Left side of a mower's welded frame; it carries one track unit. Lengths run from mid-machine, heights from the ground.

- End walls: outer faces 371 mm ahead and behind, 170 to 276 mm high, 1.9 mm thick.
- Closing plate, welded inside: 13 mm in from the outer face.
- Track hanger: M8 from above at 102 ahead and 74 behind; M8 from outside at 74 ahead and 46 behind, height 187.
- Tray and shelf: M6 from above at 184 behind and 176 ahead. All top screws sit 13 mm in.
- Lift pivots: 18 mm bushes at 325 ahead and 124 behind, height 251.
- Skirt: M5 at 136, 234 and 332 ahead, height 183. Cable clip: M4 at 320 behind, height 200.
- A motor crosses the wall from 98 to 321 behind, up to 187 high. It needs 3 mm all round, inside a 1.9 mm lining.
- Twist from the track: 120 N m.

The twist decides the section. I fold a channel from 1.9 mm S355, open inward, so that the closing plate makes it a box. The lower flange is 13 mm wide and ends at that plate. The top flange is 22 mm wide, because an M8 weld nut centred 13 mm in reaches to 21 mm.

The motor needs an opening from below. It runs from 93 to 327 mm behind mid-machine and up to 192 mm, which leaves room for the lining and at least 3 mm of air. Its corners are rounded to 3.8 mm. Above it the box is still about 84 mm high, and 120 N m shears the wall at only about 30 MPa.

Laser cutting places all holes in one setting before folding: 18.3 mm for the bushes, the rest for weld and clinch nuts, since the closed box can't be reached later. The web ends against the inside of the end walls, and the flanges are mitred.

The model, in FreeCAD:

```python
"""Left wall."""

import math

import FreeCAD as App
import Part
from FreeCAD import Vector

T_WALL = 1.9
CLINCH_HOLE = {4: 5.4, 5: 6.4, 6: 8.7}
WELD_NUT_HOLE = {6: 8, 8: 10.5}  # DIN 929: it takes the nut's centring collar
SIDES = (-1, 1)
FRAME_X, FRAME_Y, FRAME_LOW, FRAME_TOP = 294, 371, 170, 276
TOP_FLANGE, FLANGE_BLEND = 22, 12
LOW_FLANGE = 13
ARCH_FRONT, ARCH_REAR, ARCH_TOP = 93, 327, 192  # each side wall steps up over its motor
FLANGE_BOLT_IN = 13  # holes in the top flange, from the wall's outer face
MITRE_GAP = 0.15
LEAD_Y = 334
LEAD_CLIP_Z = 200
LEAD_CLIP_BOLT = 14
STRIP_Z = 183
SIDE_STRIP_Y = -234
SIDE_SCREWS = [98 * k for k in range(-1, 2)]
HANGER_Y = -14
HANGER_TOP_BOLT = 88
HANGER_LOW_BOLT = 60
HANGER_LOW_Z = 187
PIVOT_Z, REAR_PIVOT_Y, FRONT_PIVOT_Y = 251, 124, -325
WALL_BUSH_D = 18
TRAY_SCREWS = [(x, FRAME_Y - FLANGE_BOLT_IN) for x in (-128, 130, 258)] + [(FRAME_X - FLANGE_BOLT_IN, 184)]
SHELF_POST_Y = -176


def outline(points):
    """A polygon face."""
    return Part.Face(Part.makePolygon(points + points[:1]))


def bent_sheet(half):
    """The folded sheet along x, with an inside radius T_WALL at each corner."""
    section = [
        (TOP_FLANGE, FRAME_TOP), (0, FRAME_TOP), (0, FRAME_LOW), (LOW_FLANGE, FRAME_LOW),
        (LOW_FLANGE, FRAME_LOW + T_WALL), (T_WALL, FRAME_LOW + T_WALL),
        (T_WALL, FRAME_TOP - T_WALL), (TOP_FLANGE, FRAME_TOP - T_WALL),
    ]
    sheet = outline([Vector(-half, y, z) for y, z in section]).extrude(Vector(2 * half, 0, 0))
    for y, r in ((T_WALL, T_WALL), (0, 2 * T_WALL)):
        bends = [e for e in sheet.Edges if e.Length > half and abs(e.CenterOfMass.y - y) < 0.01]
        sheet = sheet.makeFillet(r, bends)
    return sheet


def make_wall(outer_half, web_half, web_holes, flange_holes):
    """A channel along x, open toward +y, with mitred flanges."""
    knee = 2 * T_WALL
    mitre, blend = outer_half - MITRE_GAP, (outer_half - TOP_FLANGE - FLANGE_BLEND, TOP_FLANGE + FLANGE_BLEND)
    blends, cutters = [], []
    for end in SIDES:
        start, middle, stop = [
            Vector(end * (blend[0] + FLANGE_BLEND * math.cos(math.radians(a))),
                   blend[1] + FLANGE_BLEND * math.sin(math.radians(a)), FRAME_TOP)
            for a in (-90, -67.5, -45)
        ]
        tip = Vector(end * (outer_half - TOP_FLANGE), TOP_FLANGE, FRAME_TOP)
        profile = Part.Wire([
            Part.makeLine(start, tip),
            Part.makeLine(tip, stop),
            Part.Arc(stop, middle, start).toShape(),
        ])
        blends.append(Part.Face(profile).extrude(Vector(0, 0, -T_WALL)))

        corner = [(end * x, y) for x, y in [(mitre - knee, -1), (outer_half, -1), (outer_half, 30), (mitre - 30, 30), (mitre - knee, knee)]]
        depth = knee + T_WALL
        for z in (FRAME_LOW, FRAME_TOP):
            cutters.append(outline([Vector(x, y, z - depth) for x, y in corner]).extrude(Vector(0, 0, 2 * depth)))

    for x, z, d in web_holes:
        cutters.append(Part.makeCylinder(d / 2, 3 * T_WALL, Vector(x, -T_WALL, z), Vector(0, 1, 0)))
    for x, d in flange_holes:
        cutters.append(Part.makeCylinder(d / 2, 3 * T_WALL, Vector(x, FLANGE_BOLT_IN, FRAME_TOP - 2 * T_WALL)))

    wall = bent_sheet(web_half).multiFuse(blends).removeSplitter()
    for cutter in cutters:
        wall = wall.cut(cutter)
    return wall


def make_arch():
    arch = Part.makeBox(ARCH_REAR - ARCH_FRONT, 2 * TOP_FLANGE, ARCH_TOP, Vector(ARCH_FRONT, -TOP_FLANGE, 0))
    corners = [e for e in arch.Edges if abs(e.CenterOfMass.y) < 0.01 and abs(e.CenterOfMass.z - ARCH_TOP) < 0.01
               and e.BoundBox.YLength > TOP_FLANGE]
    return arch.makeFillet(2 * T_WALL, corners)


flange_holes = [(y, WELD_NUT_HOLE[6]) for y in (TRAY_SCREWS[-1][1], SHELF_POST_Y)]

holes = [(y, PIVOT_Z, WALL_BUSH_D + 0.3) for y in (REAR_PIVOT_Y, FRONT_PIVOT_Y)]
holes += [(HANGER_Y + k * HANGER_LOW_BOLT, HANGER_LOW_Z, WELD_NUT_HOLE[8]) for k in SIDES]
holes += [(SIDE_STRIP_Y + y, STRIP_Z, CLINCH_HOLE[5]) for y in SIDE_SCREWS] + [(LEAD_Y - LEAD_CLIP_BOLT, LEAD_CLIP_Z, CLINCH_HOLE[4])]
flange_holes = flange_holes + [(HANGER_Y + k * HANGER_TOP_BOLT, WELD_NUT_HOLE[8]) for k in SIDES]

wall = make_wall(FRAME_Y, FRAME_Y - T_WALL, holes, flange_holes)
result = wall.cut(make_arch()).removeSplitter()
Part.show(result)
```
